- Five a year. Each carries a driven joint of a rover's frame and takes torque from a strain wave gear into a moving aluminium hub.
- Places count along the axis from the hub's middle.
- Hub: 76 wide, 30.05 bore, two opposite keyways for 8 x 7 x 70 keys.
- Bearings: 30 x 55 x 13, at 44 to 57 on both sides, with 6 mm spacers inside them.
- Gear cup: its seat lies at +70. It has a 26 mm centring bore, a boss 52 across and 3.2 thick, and eight 9 mm holes on a 40 mm circle.
- Gear housing: 49 mm bore from 57 to 61, then 54 mm to 65.5.
- Other end: a sensor spindle, 6 mm, reaches in to -46.
- Torque: 190 N m rated, 430 N m peak, both ways. Tilting load 440 N m.

Peak torque settles material and keys. 430 N m on a 15 mm radius is 14.3 kN on each of two keys, about 77 MPa on the aluminium hub; a single key would double that. Between the keyways 22 mm of steel remains, which on its own would see 206 MPa in shear, so I use 42CrMo4.

It is turned from both ends, with the 30.01 journal ground last to hold the inner rings tight. A 36 mm shoulder at 57 stops the bearing.

The gear cup bolts to a flange, 52 across and 8 thick, from 62 to 70. That is wider than the housing's 49 mm lip, so the housing must go on the shaft before the bearing. A 25.96 pilot, 3 long, centres the cup. Eight M8 screws of class 12.9 hold by friction: 8 x 30 kN x 0.15 x 20 mm = 720 N m.

A 6 mm hole, 14 deep, takes the sensor's spindle.

The part in CadQuery (millimetres):

```python
"""Drive shaft. The flexspline is bolted to its flange, round a pilot."""

import cadquery as cq

LEAD = 0.5  # lead-in chamfers
FIT = 0.04
GRIP = 0.01
GAP = 82
CHEEK_T = 18
CHEEK_OUT = GAP / 2 + CHEEK_T
JOINT_BEARING, JOINT_BEARING_AT = (30, 55, 13), 44  # 6006
SHAFT_D = 30
SHOULDER_D = 36
SHOULDER_AT = JOINT_BEARING_AT + JOINT_BEARING[2]
KEY_W = 8
KEY_H = 7
KEY_SUNK = 4
HUB_KEY_L = 70
CUP_BOSS_D = 52
CUP_BORE = 26
CUP_BOLT_R = 20
CUP_BOLTS = 8
CUP_AT = 11
CUP_FLANGE_T = 8


def journal():
    """A shaft from the hole for the potentiometer's spindle to its shoulder."""
    r = (SHAFT_D + GRIP) / 2
    return [
        (0, 14 - SHOULDER_AT),
        (3, 14 - SHOULDER_AT),
        (3, -SHOULDER_AT),
        (r - 1, -SHOULDER_AT),
        (r, 1 - SHOULDER_AT),
        (r, SHOULDER_AT),
        (SHOULDER_D / 2, SHOULDER_AT),
    ]


face, pilot_r = CHEEK_OUT + CUP_AT, (CUP_BORE - FIT) / 2
boss_r = CUP_BOSS_D / 2

shaft = (
    cq.Workplane("XZ")
    .polyline(
        journal()
        + [
            (SHOULDER_D / 2, face - CUP_FLANGE_T),
            (boss_r - LEAD, face - CUP_FLANGE_T),
            (boss_r, face - CUP_FLANGE_T + LEAD),
            (boss_r, face - LEAD),
            (boss_r - LEAD, face),
            (pilot_r, face),
            (pilot_r, face + 3 - LEAD),
            (pilot_r - LEAD, face + 3),
            (0, face + 3),
        ]
    )
    .close()
    .revolve(360, (0, 0, 0), (0, 1, 0))
)

cup_bolts = (
    cq.Workplane("XY", origin=(0, 0, face))
    .polarArray(CUP_BOLT_R, 0, 360, CUP_BOLTS)
    .circle(8 / 2)
    .extrude(-(face - SHOULDER_AT))
)

keyway = (
    cq.Workplane("YZ", origin=(SHAFT_D / 2 - KEY_SUNK, 0, 0))
    .slot2D(HUB_KEY_L, KEY_W, 90)
    .extrude(KEY_H)
)

result = (
    shaft.cut(cup_bolts)
    .cut(keyway)
    .cut(keyway.rotate((0, 0, 0), (0, 0, 1), 180))
)
```
